Between the lead nut and the piston of a pallet stopper sits a coupling body that pulls the piston down firmly but pushes it up softly, with 2 mm of float; the drive gives up to 550 N. Measure from its underside. The nut's barrel, 14.96 mm in diameter, enters 13 mm from below, its 8 mm screw passes right through, and its flange is held by four M3 screws on a 22 mm circle, reaching 6.5 mm in. The piston's room is 40 mm wide, with its ceiling at 22 mm. Four shoulder screws hang from that ceiling on an 18 mm square, turned 45° from the M3 screws. Their shoulders are 4 mm thick and 16 mm long, their heads 7 mm wide and 3 mm high. Around each shoulder goes a spring, 6.4 mm outside and 10 mm long when fitted. The line needs 400 a year.

All the features are round and parallel to one axis, so this is a turned 6061 disc, drilled from both faces.

It is 20 mm high, which leaves the 2 mm of float under the piston's ceiling. From below, 7.5 mm counterbores go 6 mm deep. The shoulder screws' heads rest there, 16 mm from the ceiling, and can sink 2 mm further without touching the nut's flange. From above, 7 mm pockets go 8 mm deep and give the springs their 10 mm. Between them 6 mm of solid metal takes the pull, about 138 N a screw. The shoulders slide in 4.2 mm holes.

The diameter of 36 mm leaves 1.5 mm of wall both outside the counterbores and between them and the 15 mm bore. It also stays 2 mm clear of the piston all round. The nut's M3 threads are 8 mm deep.

The model, in FreeCAD:

```python
"""Connector."""

import FreeCAD as App
import Part
from FreeCAD import Vector
from math import cos, radians, sin, tan

LEAD_IN = 0.5
PITCH = {2.5: 0.45, 3: 0.5, 4: 0.7, 5: 0.8, 6: 1, 8: 1.25}  # ISO metric coarse
NUT_D = 15
NUT_SCREW_R = 11
NUT_TAP = 8
CONNECTOR_D, CONNECTOR_H, FLOAT, COUPLING_SQUARE = 36, 20, 2, 18
STUD_L = 16
STUD_HOLE = 4.2
STUD_HEAD_BORE = 7.5
COIL_FITTED = 10
COIL_POCKET = 7
UP = Vector(0, 0, 1)


def polar(r, angle, centre=(0, 0)):
    return centre[0] + r * cos(radians(angle)), centre[1] + r * sin(radians(angle))


def grid(dx, dy, x=0):
    return [(x + i * dx / 2, j * dy / 2) for i, j in ((-1, -1), (1, -1), (1, 1), (-1, 1))]


def cross(r, start=0):
    return [polar(r, start + a) for a in (0, 90, 180, 270)]


STUDS = grid(COUPLING_SQUARE, COUPLING_SQUARE)


def disc(d, z0, z1, at=((0, 0),)):
    return [Part.makeCylinder(d / 2, z1 - z0, Vector(x, y, z0)) for x, y in at]


def hole(part, d, depth, mouths, into, point=False):
    """Holes from their mouths along into, flat-bottomed or with a 140 degree drill point."""
    for m in mouths:
        part = part.cut(Part.makeCylinder(d / 2, depth, m, into))
        if point:
            part = part.cut(Part.makeCone(d / 2, 0, d / 2 * tan(radians(20)), m + into * depth, into))
    return part


def tapped(part, m, depth, mouths, into, pitches=3):
    """Blind threads, drilled so many pitches deeper."""
    part = hole(part, m, depth, mouths, into)
    return hole(part, m - PITCH[m], depth + pitches * PITCH[m], mouths, into, point=True)


def level(places, z):
    return [Vector(x, y, z) for x, y in places]


def rims(part, *circles, at=((0, 0),)):
    """The level round edges with these (diameter, height)."""
    return [e for e in part.Edges if isinstance(e.Curve, Part.Circle)
            and any(abs(2 * e.Curve.Radius - d) < 1e-3 and (e.Curve.Center - Vector(x, y, z)).Length < 1e-3
                    for d, z in circles for x, y in at)]


p = disc(CONNECTOR_D, 0, CONNECTOR_H)[0]
p = p.cut(disc(NUT_D, 0, CONNECTOR_H)[0])
p = p.makeChamfer(LEAD_IN, rims(p, (CONNECTOR_D, 0), (CONNECTOR_D, CONNECTOR_H), (NUT_D, 0)))
p = p.cut(disc(STUD_HOLE, 0, CONNECTOR_H, STUDS))
p = p.cut(disc(STUD_HEAD_BORE, 0, CONNECTOR_H + FLOAT - STUD_L, STUDS))
p = p.cut(disc(COIL_POCKET, CONNECTOR_H + FLOAT - COIL_FITTED, CONNECTOR_H, STUDS))
p = tapped(p, 3, NUT_TAP, level(cross(NUT_SCREW_R), 0), UP)

result = p.removeSplitter()
Part.show(result)
```
